- Purpose: an outrigger that joins a press's bed beam to the foot plate over its tilt pivot. One on each side.
- Datum: the beam's lower outer edge. The beam's outer face rises 160 mm from it. Its side plate is 30 mm thick.
- The foot plate is 200 × 200 mm. Its top is 83 mm below the datum, and it reaches from 25 mm inside the beam's face to 175 mm outside.
- The pivot journal hangs under that plate, centred 137.5 mm outside the beam's face, and pushes up with 21 kN.
- Tools must reach the plate from above: two M16 cap screws 75 mm either side of the leg's centre line, with 24 mm heads, and two 10 mm dowels 36 mm either side of it, 147.5 mm outside the beam's face.
- Number needed: 24 a year.

The screws and dowels set the room. A leg 100 mm thick leaves 13 mm beside each screw head. Ending it 135 mm outside the beam's face leaves 7.5 mm in front of the dowels, so they can be reamed and driven from above.

It is one piece, flame cut from 100 mm S355 plate. Building it from thinner plates would add welds and save little at this size. The leg hooks round the beam's edge: it lies under the side plate for 25 mm and runs 135 mm up the outer face, so the welds there are far apart. A 6 mm cope clears the beam's corner.

Where the outline steps down, 45 mm outside the beam, it is still 118 mm deep. The moment there is 21 kN × 92.5 mm = 1.9 kN·m, which gives 8 MPa. Access and weld length size this part, not strength.

CAD program (CadQuery, mm):

```python
"""Leg. The origin is in the plane of the beam's outer face, at the foot plate's top, 83 mm below the datum; x points outward, y up, and z runs through the thickness."""

import cadquery as cq

BEAM_Y = 390  # from the press's middle plane to the middle of the bed beam
FACING = 4
COPE_R = 6
JOURNAL_TOP = 36
SOLE_W = 200
SOLE_T = 25 - FACING
SOLE_Y = 590
LEG_T = 100
BEAM_W = 250
BEAM_BOTTOM = 140
BEAM_OUT = BEAM_Y + BEAM_W / 2
SOLE_TOP = JOURNAL_TOP + SOLE_T
LEG = [(SOLE_Y - SOLE_W / 2, SOLE_TOP), (650, SOLE_TOP), (650, 145), (560, 175), (560, 255), (BEAM_OUT, 275), (BEAM_OUT, BEAM_BOTTOM), (SOLE_Y - SOLE_W / 2, BEAM_BOTTOM)]
outline = [(y - BEAM_OUT, w - SOLE_TOP) for y, w in LEG]
thickness = LEG_T
cope = (0, BEAM_BOTTOM - SOLE_TOP)

result = (
    cq.Workplane("XY")
    .polyline(outline)
    .close()
    .extrude(thickness)
    .moveTo(*cope)
    .circle(COPE_R)
    .cutBlind(thickness)
)
```
